A 50 mL glass syringe hangs in front of a pump and is driven from below. This part carries it by its threaded neck. The datum is the syringe's axis, at the part's underside.

- The neck is M36 × 1.5 and comes from below, with a shoulder that stops at the underside. It reaches 18 mm up.
- A flat panel lies 34 mm behind the axis. Two M5 screws come through it at x ±26, 8 mm up.
- A clear guard surrounds the part: 66 mm wide inside, and round toward the front about the syringe's axis.
- The guard's lid lies on top, 16 mm up, and is held by M3 screws at x ±24.5, y 16 toward the panel.
- Thrust along the axis is 320 N in work and 630 N if the motor stalls.
- Drips of reagent.
- 100 a year.

The stall decides this part: 630 N at 34 mm from the panel is 21 N m. The two M5 screws sit 8 mm from the edge the bracket tips about, so they share 21.4 / 0.008 = 2.7 kN, or about 1.3 kN each. Their threads are 11 mm deep in 6061.

The plate is 16 mm thick, the height at which the guard's lid lies, so the whole thickness is thread for the neck. Round the neck, 14.5 mm of metal remains at the sides, and about 13.5 mm between the neck and the M5 holes.

In plan it is a D, 65 mm wide, which leaves 0.5 mm to the guard on each side. The guard then slides over it and is steadied by it. The square back gives a broad face against the panel. Two M3 threads on top, 5 mm deep, hold the lid and stay 3 mm clear of the M5 holes. It is milled from plate, and the neck's thread is tapped through.

The model, in CadQuery:

```python
"""Syringe bracket. The syringe's neck screws into it, M36 x 1.5. Origin: on the syringe's axis, at its underside."""

import cadquery as cq

PITCH = {2: 0.4, 2.5: 0.45, 3: 0.5, 4: 0.7, 5: 0.8, 6: 1}  # ISO coarse threads
FRAME_T = 10
FRAME_BACK = 94
PANEL_T = 2
PANEL_Y = FRAME_BACK - FRAME_T - PANEL_T
SYRINGE_Y = 48
GUARD_W = 70
GUARD_T = 2
GUARD_BACK = PANEL_Y - SYRINGE_Y
HOLDER_Z, HOLDER_T, GUARD_SCREW_AT = 268, 16, (24.5, 16)  # the bracket that the syringe hangs in
HOLDER_SCREWS, HOLDER_SCREW_Z = 52, 276
SYRINGE_NECK = 36


def pair(pitch):
    return (-pitch / 2, pitch / 2)


def tapped(places, m, depth):
    """A blind thread, with the tap drill three pitches deeper."""
    return places.cboreHole(m - PITCH[m], m, depth, depth + 3 * PITCH[m])


def d_shape(width, back):
    """A sketch that is round toward -y and square at y = back."""
    return (
        cq.Workplane("XY")
        .moveTo(-width / 2, back)
        .lineTo(-width / 2, 0)
        .threePointArc((0, -width / 2), (width / 2, 0))
        .lineTo(width / 2, back)
        .close()
    )


bracket = d_shape(GUARD_W - 2 * GUARD_T - 1, GUARD_BACK).extrude(HOLDER_T)
bracket = bracket.cut(cq.Workplane("XY").circle(SYRINGE_NECK / 2).extrude(HOLDER_T))

top = cq.Workplane("XY", origin=(0, 0, HOLDER_T))
bracket = tapped(
    bracket.copyWorkplane(top).pushPoints([(x, GUARD_SCREW_AT[1]) for x in pair(2 * GUARD_SCREW_AT[0])]),
    3,
    5,
)

back = cq.Workplane("ZX", origin=(0, GUARD_BACK, HOLDER_SCREW_Z - HOLDER_Z))
bracket = tapped(
    bracket.copyWorkplane(back).pushPoints([(0, x) for x in pair(HOLDER_SCREWS)]),
    5,
    11,
)

result = bracket
```
